A toy robot trails on two small rear wheels that turn independently, so it can swing round without dragging. We need 200,000 wheels a year.

The wheel runs on a plain steel axle 2 mm in diameter, whose centre is 8.5 mm above the floor. It sits between two plastic lugs 6.6 mm apart, in a slot 18.4 mm long in the toy's base.

Each wheel carries 1.5 N, and up to 52 N for a moment if the toy is set down hard. Speed is about 0.16 m/s on hard indoor floors. Nobody will ever oil it. Grip is not wanted, since the wheel is not driven, but it must not mark the floor or rattle against the lugs.

A wheel that runs dry on steel and needs no grip can be one piece of polypropylene: slippery, tough in a fall and cheap. No tyre is needed.

The axle height fixes the diameter at 17 mm. I make it 6 mm wide, which leaves 0.3 mm to each lug: free, but with little room to rattle. The 2.1 mm bore runs through the full width, so the wheel stays upright on its axle. A hard set-down of 52 N presses on it with 52/(2 × 6) = 4.3 MPa.

A solid disc this thick would cool slowly and shrink out of round. So a hub 4.6 mm across and a rim about 1.7 mm thick are joined by a web of 1.6 mm in the middle. The wheel is the same from both sides and cannot be fitted wrongly.

The mould parts at the middle of the width, and the tread falls away by 1 degree to each side. Bevels of 0.7 mm on the rim help it over floor joints.

The part in FreeCAD (millimetres):

```python
"""Rear wheel."""

import math
import FreeCAD as App
import Part
from FreeCAD import Vector

SHAFT_D = 2
RUNNING = 0.1
RUNNING_D = SHAFT_D + RUNNING
REAR_WHEEL_R = 8.5
REAR_WHEEL_WIDTH = 6


def tan(degrees):
    return math.tan(math.radians(degrees))


def turned(profile):
    """A polygon of (radius, height) revolved about z."""
    points = [Vector(r, 0, z) for r, z in profile]
    face = Part.Face(Part.makePolygon(points + points[:1]))
    return face.revolve(Vector(0, 0, 0), Vector(0, 0, 1), 360)


def bore(d, start, end, lead=0.25):
    """A shaft hole along z with a lead-in at each end."""
    return turned([(0, start), (d / 2 + lead, start), (d / 2, start + lead), (d / 2, end - lead), (d / 2 + lead, end), (0, end)])


radius = REAR_WHEEL_R
width = REAR_WHEEL_WIDTH
hole = RUNNING_D
edge = 0.7

half = width / 2
dish = [(2.3, half), (2.4, 0.8), (radius - 1.7, 0.8), (radius - 1.6, half)]
disc = turned([(0, -half), (radius - half * tan(1), -half), (radius, 0), (radius - half * tan(1), half), (0, half)])
disc = disc.makeChamfer(edge, [e for e in disc.Edges if isinstance(e.Curve, Part.Circle) and abs(e.CenterOfMass.z) > 1])
for cutter in [turned(dish), turned([(r, -z) for r, z in dish]), bore(hole, -half, half, 0.15)]:
    disc = disc.cut(cutter)

result = disc
Part.show(result)
```
